Cargo is slid onto a tray over the rear edge of its aluminium deck. That edge and the joint below it need a cover that spares hands, straps and boxes. Sizes in mm are from the deck's top, the rear panel's outer face and the tray's middle line.
- The deck is 2.5 thick and starts 2 ahead of the panel's face. The panel's rounded top corner lies under it and ends 6.5 below the deck's top.
- M6 button-head screws hold deck and panel together, 20 ahead of the face, at 0, 290 and 580 either side. They can hold this part as well.
- The side walls' inner faces are 598 either side.
- A handle on the panel begins 13.5 below the deck's top.
- Boxes scrape across it, and it gets wet.
- One a tray: 1,000 a year.

An angle covers both the deck's edge and the joint with a single bend. Its upper leg reaches to 40 mm ahead of the panel's face, which puts the existing screws near the middle of its width, so it needs no fixings of its own. Its lower leg ends 10 mm below the deck's top. That hides the panel's rounded corner and stays 3.5 mm above the handle.

The piece is 2 mm mild steel, which stands up to scraping boxes better than the aluminium beneath and raises the loading edge by only 2 mm. The bend has a 4 mm outer radius, so there is no sharp corner for a strap or a hand. At 1194 mm long it stops 1 mm short of each wall. The five holes are 6.6 mm. It is laser cut, bent and powder coated.

The part in OpenSCAD (millimetres):

```openscad
// Edge trim. The angle over the deck's rear edge. Its origin is on the deck's top, level with the rear panel's outer face, on the tray's middle line.

$fn = 96;

WALL_T = 2;
M6_CLEAR = 6.6;
REAR_X = 600;
DECK_SCREW_PITCH = 290;
TRIM_X = REAR_X - WALL_T - 1;
TRIM_W = 40;
TRIM_H = 12;
TRIM_SCREWS = [for (i = [-2:2]) [DECK_SCREW_PITCH * i, 20]];

eps = 0.01;

// The bend, inside and outside
function bend(r, from, to) = [
    for (i = [0:$fn / 4])
        let (a = from + (to - from) * i / ($fn / 4))
        [WALL_T + r * cos(a), -WALL_T + r * sin(a)]
];

module profile() {
    polygon(concat(
        [[TRIM_W, WALL_T]],
        bend(2 * WALL_T, 90, 180),
        [
            [-WALL_T, WALL_T - TRIM_H],
            [0, WALL_T - TRIM_H]
        ],
        bend(WALL_T, 180, 90),
        [[TRIM_W, 0]]
    ));
}

difference() {
    rotate([90, 0, 90])
        linear_extrude(height = 2 * TRIM_X, center = true)
            profile();

    for (p = TRIM_SCREWS)
        translate([p[0], p[1], -eps])
            cylinder(d = M6_CLEAR, h = WALL_T + 2 * eps);
}
```
